- Turns two spark wheels at the fast end of a clockwork train.
- z starts at the frame's middle, and the walls' inner faces are at ±7.2 mm. Float: 0.15 mm at each.
- Pin through the middle: 1.2 mm steel, knurled to 1.3 mm.
- The spark wheels stand end to end from z = −2.2 to 5.8. Their bores are 3.12 mm, with a flat 1.31 mm from the axis. They must neither slip nor come off.
- Driving gear: 20 teeth, module 0.5, no shift, centre 7.675 mm away, z = −4.85 to −3.35. The arbor turns twice as fast.
- About 6,100 rpm; at most 1.5 N mm. The wheels and their flints run dry.
- 50,000 a year.

Half the driver's teeth gives a 10-tooth pinion. I mould pinion, flange and wheel seat in one piece of acetal, so the wheels run true to the gear.

The flange is 7 mm across and 0.8 mm thick. It gives the first wheel a square face to stand on, and clears the driving gear by 0.35 mm. Above it comes the seat, 8 mm long and 3.2 mm in diameter, with a flat at 1.35 mm. Both sizes are slightly over the wheels' bores, so they press on, and the flat carries the torque.

Once the second wheel is on, the end of the seat is formed hot into a head 3.9 mm across. That holds both wheels without another part. A 2.4 mm tip runs on toward the wall for the float.

The bore is 1.17 mm and grips the pin over 5 mm. The gate is sunk in the pinion's end.

CAD program (CadQuery, mm):

```python
"""Spark arbor. Pinion, flange and a seat with a flat for both spark wheels; the seat's end is hot-staked over the outer wheel."""

import math
import cadquery as cq

INSIDE = 7.2  # middle of the frame to the inside of a wall
GRIP = 0.03  # moulded hubs on steel, besides the knurl
FLOAT = 0.15  # end float on each side
REACH = INSIDE - FLOAT
LEAD = 0.2  # lead-in of bores and shaft ends
DRAFT = 0.6
GATE_SINK = 0.5
GATE_POCKET = 1.2
ARBOR_GATE = 1.1
PRESSURE_ANGLE, BACKLASH = 20, 0.1
ADDENDUM, DEDENDUM = 1.15, 1.4  # in modules: long teeth stay in mesh when the shafts take up their play
SPARK_PINION = (0.5, 10, 0.35)  # turns 102 times as fast as the key shaft
SLEEVE_D = 3.2
SEAT = 5  # length over which a gear grips its pin


def polar(r, angle):
    return r * math.cos(math.radians(angle)), r * math.sin(math.radians(angle))


THIN_PIN = (1.2, 18)
SPARK_W = 3.4
SPARK_BOSS_H = 0.6
SPARK_Z = 2.1  # midway between the two wheels
ARBOR_FLAT, ARBOR_FLANGE_D, ARBOR_FLANGE_H = 1.35, 7, 0.8
STAKE_D, STAKE_H, ARBOR_TIP_D = 3.9, 0.5, 2.4
FLINT_ZS = [SPARK_Z + side * (SPARK_BOSS_H + SPARK_W) / 2 for side in (-1, 1)]


def tip_radius(gear):
    module, teeth, shift = gear
    return module * (teeth / 2 + ADDENDUM + shift / 4)


def toothed(gear, z):
    """The outline of an involute gear at level z, with a tooth on +X."""
    module, teeth, shift = gear
    pressure = math.radians(PRESSURE_ANGLE)
    base, root, tip = module * teeth / 2 * math.cos(pressure), module * (teeth / 2 - DEDENDUM + shift), tip_radius(gear)

    def half(r):
        roll = math.acos(min(1, base / r))
        at_pitch = (math.pi / 2 + 2 * shift * math.tan(pressure) - BACKLASH / 2 / module) / teeth
        return math.degrees(at_pitch + math.tan(pressure) - pressure - math.tan(roll) + roll)

    mid = (base + tip) / 2
    outline = cq.Workplane("XY", origin=(0, 0, z)).moveTo(*polar(root, -half(root)))
    for k in range(teeth):
        middle = 360 * k / teeth
        outline = (
            outline.lineTo(*polar(base, middle - half(base)))
            .threePointArc(polar(mid, middle - half(mid)), polar(tip, middle - half(tip)))
            .lineTo(*polar(tip, middle + half(tip)))
            .threePointArc(polar(mid, middle + half(mid)), polar(base, middle + half(base)))
            .lineTo(*polar(root, middle + half(root)))
            .lineTo(*polar(root, middle + 360 / teeth - half(root)))
        )
    return outline.close()


def half_section(*points):
    """A closed outline of (radius, z), to revolve about Z."""
    return cq.Workplane("XZ").polyline(points).close()


def taper(length):
    return abs(length) * math.tan(math.radians(DRAFT))


def sleeve(d, root, end):
    """Half section of a drafted sleeve that stands on level root."""
    return half_section((0, root), (d / 2 + taper(end - root), root), (d / 2, end), (0, end))


def pin_bore(d, low, high, seat):
    """Half section of a bore that grips a pin over the seat (from, to) and opens toward both ends."""
    r = (d - GRIP) / 2
    r_low, r_high = r + taper(seat[0] - low), r + taper(high - seat[1])
    wall = [(r_low + LEAD, low), (r_low, low + LEAD), *[(r, z) for z in seat], (r_high, high - LEAD), (r_high + LEAD, high)]
    return half_section((0, low), *wall, (0, high))


def gate_pocket(at, up, d=GATE_POCKET):
    """The pocket of a pin gate, in a face that looks up (1) or down (-1)."""
    return cq.Solid.makeCone(d / 2, d / 2 - GATE_SINK / 10, GATE_SINK, cq.Vector(*at), cq.Vector(0, 0, -up))


WHEEL_ZS = [z - SPARK_W / 2 - SPARK_BOSS_H for z in FLINT_ZS]
ARBOR_SHOULDER = WHEEL_ZS[0]

flange, neck = ARBOR_SHOULDER - ARBOR_FLANGE_H, FLINT_ZS[1] + SPARK_W / 2
half_flat = math.sqrt((SLEEVE_D / 2) ** 2 - ARBOR_FLAT**2)

seat = (
    cq.Workplane("XY", origin=(0, 0, ARBOR_SHOULDER))
    .moveTo(ARBOR_FLAT, -half_flat)
    .lineTo(ARBOR_FLAT, half_flat)
    .threePointArc((-SLEEVE_D / 2, 0), (ARBOR_FLAT, -half_flat))
    .close()
    .extrude(neck - ARBOR_SHOULDER)
)
stake = cq.Workplane("XY", origin=(0, 0, neck)).circle(STAKE_D / 2).extrude(STAKE_H)
disc = cq.Workplane("XY", origin=(0, 0, flange)).circle(ARBOR_FLANGE_D / 2).extrude(ARBOR_FLANGE_H)

arbor = (
    seat.union(stake)
    .union(sleeve(ARBOR_TIP_D, neck, REACH).revolve(360, (0, 0), (0, 1)))
    .union(disc)
    .union(toothed(SPARK_PINION, -REACH).extrude(flange + REACH))
    .cut(pin_bore(THIN_PIN[0], -REACH, REACH, (flange, flange + SEAT)).revolve(360, (0, 0), (0, 1)))
    .cut(cq.Workplane(obj=gate_pocket((ARBOR_GATE, 0, -REACH), -1)))
)

result = arbor
```
